- Job: the tube round a servo motor's stator. It holds the stator, carries away most of 160 W and joins the two end pieces.
- Datum: front end, z = 0. The end pieces' shoulders are 234 mm apart.
- Stator: a steel stack 71.16 mm across (h6) and 178 long, front face at z = 44, entered from the rear. It must not slip at 13 N m, with the barrel at up to 135 °C.
- Front end piece: spigot 72.96, 18.5 long. Rear: spigot 72.96, 8 long. Each has an O-ring 3 to 4.5 mm from its shoulder, standing about 0.3 proud.
- Bolts inside the stack pull the end pieces together with 5,600 N.
- No more than 85 mm across outside; our lathes take 80 mm stock.
- Oil mist and splashes.
- Quantity: 1,000 a year.

Heat and grip decide this part. Aluminium 6061-T6 conducts well, and 80 × 5 tube leaves little to turn away.

The seat is bored 71 H7, so the stack has 0.16 mm of interference, or 0.11 at the loosest. The barrel outgrows the steel by 0.00082 mm/K, so the fit lasts to about 153 °C. Its wall there is 2.6 mm, and the hoop stress is at most 69,000 × 0.16 / 71 = 155 MPa, against a yield of about 275. The barrel is heated to 180 °C and the stack drops in against a shoulder, where the bore narrows to 70.

Both ends are bored 73 for the spigots, which leaves 1.6 mm of wall; the bolts put 24 MPa on the end faces. A cone 1.2 long leads each O-ring in. Stator seat and rear register are cut in one chucking, so that the rear bearing lines up. The outside is turned to 76.2 and painted black.

The model, in CadQuery:

```python
"""Main barrel."""

import cadquery as cq

BODY_D = 76.2
FLANGE_RIM = 9.5
BARREL_L = 234
SEAM = 0.2
LEAD_IN = 0.5
REGISTER_D = 73  # bore at both ends
BELL_SPIGOT_L = 8  # ends 4 behind the stack
O_RING_RAMP_L, O_RING_RAMP_H = 1.2, 0.4
FLANGE_L = 28
FRONT_REGISTER_L, REAR_REGISTER_L = FLANGE_L - FLANGE_RIM + 1, BELL_SPIGOT_L + LEAD_IN
STATOR_D = 71
STOP_D = 70  # shoulder in the barrel
SEAT_DEPTH = 190  # from the barrel's rear end


def o_ring_ramp(z, way):
    """The cone that leads an O-ring into a barrel's end."""
    r = REGISTER_D / 2
    return (
        cq.Workplane("XZ")
        .polyline([(r - 1, z), (r + O_RING_RAMP_H, z), (r, z + way * O_RING_RAMP_L),
                   (r - 1, z + way * O_RING_RAMP_L)])
        .close()
        .revolve(360, (0, 0, 0), (0, 1, 0))
    )


rear_register_z = BARREL_L - REAR_REGISTER_L

barrel = (
    cq.Workplane("XY")
    .circle(BODY_D / 2)
    .extrude(BARREL_L)
    .edges("%CIRCLE")
    .chamfer(SEAM)
)

bores = (
    cq.Workplane("XZ")
    .moveTo(0, 0)
    .lineTo(REGISTER_D / 2, 0)
    .lineTo(REGISTER_D / 2, FRONT_REGISTER_L)
    .lineTo(STOP_D / 2, FRONT_REGISTER_L)
    .lineTo(STOP_D / 2, BARREL_L - SEAT_DEPTH)
    .lineTo(STATOR_D / 2, BARREL_L - SEAT_DEPTH)
    .lineTo(STATOR_D / 2, rear_register_z - LEAD_IN)
    .lineTo(STATOR_D / 2 + LEAD_IN, rear_register_z)
    .lineTo(REGISTER_D / 2, rear_register_z)
    .lineTo(REGISTER_D / 2, BARREL_L)
    .lineTo(0, BARREL_L)
    .close()
    .revolve(360, (0, 0, 0), (0, 1, 0))
)

result = barrel.cut(bores).cut(o_ring_ramp(0, 1)).cut(o_ring_ramp(BARREL_L, -1))
```
